Could you take on the catch for a pool robot's body latch? It is fixed to the lower body, and a hand lever pushes a bar up under it, which pulls the shell down.

Datum: the line of its two M4 bolts on the body's wall, at X ±9 mm. A ledge 7 mm above this line can take upward force. The shut bar is 6 mm in diameter, with its centre 22.8 mm out from the wall and 13.3 mm below the bolts. The lever leaves 40 mm free between its cheeks.

Shut, the catch should pull with about 60 N after 0.3 mm of play in the pins, and keep the bar from slipping outward. Hauling the robot out full of water puts 125 N on it. Chlorinated water, opened daily in season, 40,000 a year.

A spring that is also the hook saves a separate spring, so I stamp and bend it from one strip of 301, 0.8 mm thick and 38 mm wide.

The leg stands against the wall, its top on the ledge, so the upward pull doesn't depend on bolt friction. The arm runs out over the bar, and a lip turned down beyond it keeps the bar in. The bends have a 3.3 mm inner radius, about four times the thickness.

The bar lifts the arm by 1.4 mm: 0.8 of this is in the drawn shape, and the free arm is bent lower for the rest. Play takes 0.3, and 1.1 mm gives the 60 N.

The weakest section is the bolt row, where 29 mm of width is left. At 125 N it sees 125 x 22.4 / 3.1 mm³, about 900 MPa, so the strip must be full hard.

The part in build123d (millimetres):

```python
"""Latch hook. A spring strip: a leg bolted to the lower body, an arm over the lever's bar, and a lip beyond it.

The origin lies on the wall, midway between the bolts and 11.1 mm below their line, level with the arm's underside.
Y points out from the wall, Z up along it.
"""

import math
from build123d import *

CHEEK_DRAFT = 2                               # degrees by which the body's wall leans outward going up
SEAM_HIGH = 143
BAY_FLOOR = 168
NOSE_BAR = (190, 120)
HOOK_T, HOOK_W, HOOK_BEND, HOOK_LEG, HOOK_LIP = 0.8, 38, 3.3, 14, 5   # the lifted lever swings out under the lip
HOOK_BOLT_X = 9
HOOK_BOLT_UP = 7
HOOK_BOLT_HOLE = 4.5
SIDES = (1, -1)


def tan(angle):
    return math.tan(math.radians(angle))


def polar(r, angle):
    return r * math.cos(math.radians(angle)), r * math.sin(math.radians(angle))


def outline(points):
    """A face through the points; a point with a third entry is the middle of an arc."""
    with BuildSketch() as face:
        with BuildLine():
            ring = [*points, points[0]]
            for k, point in enumerate(points):
                if len(point) == 3:
                    continue
                if len(ring[k + 1]) == 3:
                    ThreePointArc(point, ring[k + 1][:2], ring[k + 2])
                else:
                    Line(point, ring[k + 1])
        make_face()
    return face.sketch


def turned(points, axis="Z"):
    """A body of revolution from (radius, height) points; its seam lies on -Y or below."""
    plane, about = {"Z": (Plane((0, 0, 0), (0, -1, 0), (-1, 0, 0)), Axis.Z), "X": (Plane((0, 0, 0), (0, -1, 0), (0, 0, 1)), Axis.X),
                    "Y": (Plane((0, 0, 0), (0, 0, -1), (1, 0, 0)), Axis.Y)}[axis]
    with BuildPart() as body:
        revolve(plane * outline(points), about)
    return body.part


def prism(points, axis, start, end):
    """An outline drawn along an axis: (y, z) along X, (x, z) along Y, (x, y) along Z."""
    plane = {"X": Plane.YZ.offset(start), "Y": Plane.XZ.offset(-start), "Z": Plane.XY.offset(start)}[axis]
    with BuildPart() as body:
        extrude(plane * outline(points), end - start, dir=getattr(Axis, axis).direction)
    return body.part


def post(d, start, end, draft=0.6, axis="Z"):
    """A round boss or pin, d across at start, that narrows toward end."""
    return turned([(0, start), (d / 2, start), (d / 2 - abs(end - start) * tan(draft), end), (0, end)], axis)


def hook_reach():
    """From the body's wall to the middle of the lever's bar, square to the wall."""
    y, z = NOSE_BAR
    return (y - BAY_FLOOR - (z - SEAM_HIGH) * tan(CHEEK_DRAFT)) * math.cos(math.radians(CHEEK_DRAFT))


t, r, reach = HOOK_T, HOOK_BEND, hook_reach()
bend = lambda y, z, radius, angle: (y + polar(radius, angle)[0], z + polar(radius, angle)[1], "arc")
root, top = t + r, t + r + HOOK_LEG
section = [(0, top), (0, root), bend(root, root, root, 225), (root, 0), (reach, 0), bend(reach, -r, r, 45), (reach + r, -r), (reach + r, -r - HOOK_LIP),
           (reach + root, -r - HOOK_LIP), (reach + root, -r), bend(reach, -r, root, 45), (reach, t), (root, t), bend(root, root, r, 225), (t, root), (t, top)]
with BuildPart() as hook:
    add(prism(section, "X", -HOOK_W / 2, HOOK_W / 2))
    add([Pos(s * HOOK_BOLT_X, 0, root + HOOK_BOLT_UP) * post(HOOK_BOLT_HOLE, -1, 2, 0, "Y") for s in SIDES], mode=Mode.SUBTRACT)

result = hook.part
```
